- Ballast that keeps a wheeled robot bench from tipping. Fourteen equal pieces together must weigh at least 330 kg.
- They go in by hand through an opening 410 mm wide and are stacked on a steel shelf, no higher than 300 mm. A control box stands on top.
- Datum: the middle of the stack's place on the shelf. Two M12 threads lie at X ±170 and clamp the whole stack.
- One person handles each piece: 25 kg at most, with a safe hold for gloved hands.
- Rolls over door sills and van ramps; nothing may shift or rattle.
- Indoors, dry.
- Annual quantity: 4,200.

The limits are 330 kg in fourteen pieces, so at least 23.6 kg each, and 25 kg for one pair of hands. Steel plate of 400 × 400 × 20 mm weighs 24.0 kg after its cut-outs; fourteen make 337 kg in a stack 280 mm high. The width passes the 410 mm opening with 5 mm to spare on each side.

Plain S235 plate, laser-cut, needs no tooling, and its flat faces stack without rocking. Powder coating keeps off rust.

Two slots, 120 × 28 mm, near opposite edges are the hold. Four fingers of a large hand in work gloves need about 115 mm, so slots of 100 mm would be 15 mm too short. Fingers under a plate would be crushed as it comes down, and letting one edge overhang frees only one of the two slots. So each is lowered on to the stack by two webbing straps, 25 mm wide, one through each slot and round the edge beside it, with both ends held above the plate. Once it lies, each strap is let go at one end and drawn out by the other. The screw holes take up the middle of the other two edges. Corners are rounded to 15 mm for hands and paint.

Two 13.5 mm holes at X ±170 pass long M12 screws through the whole stack into the shelf, so the plates can't slide on a ramp. Their heads stand 12 mm above the top plate, so the control box needs feet at least 15 mm high, set clear of them.

The part in FreeCAD (millimetres):

```python
"""Counterweight."""

import FreeCAD as App
import Part
from FreeCAD import Vector

WEIGHT = (400, 400, 20)
WEIGHT_GRIP = (120, 28, 160)  # four gloved fingers need a length of 115
WEIGHT_SCREWS = [(170, 0), (-170, 0)]
WEIGHT_SCREW_CLEAR = 13.5  # M12


def slot(length, width, y, thick):
    """A slot along X, centred on (0, y)."""
    r = width / 2
    x = length / 2 - r
    edges = [
        Part.LineSegment(Vector(-x, y - r, 0), Vector(x, y - r, 0)).toShape(),
        Part.Arc(Vector(x, y - r, 0), Vector(x + r, y, 0), Vector(x, y + r, 0)).toShape(),
        Part.LineSegment(Vector(x, y + r, 0), Vector(-x, y + r, 0)).toShape(),
        Part.Arc(Vector(-x, y + r, 0), Vector(-x - r, y, 0), Vector(-x, y - r, 0)).toShape(),
    ]
    return Part.Face(Part.Wire(edges)).extrude(Vector(0, 0, thick))


length, width, thick = WEIGHT

flat = Part.makeBox(length, width, thick, Vector(-length / 2, -width / 2, 0))
corners = [e for e in flat.Edges if e.BoundBox.ZLength > thick / 2]
flat = flat.makeFillet(15, corners)

# With two slots to grip it by.
tools = [slot(WEIGHT_GRIP[0], WEIGHT_GRIP[1], y, thick) for y in (WEIGHT_GRIP[2], -WEIGHT_GRIP[2])]
tools += [Part.makeCylinder(WEIGHT_SCREW_CLEAR / 2, thick + 2, Vector(x, y, -1)) for x, y in WEIGHT_SCREWS]

result = flat.cut(tools)
Part.show(result)
```
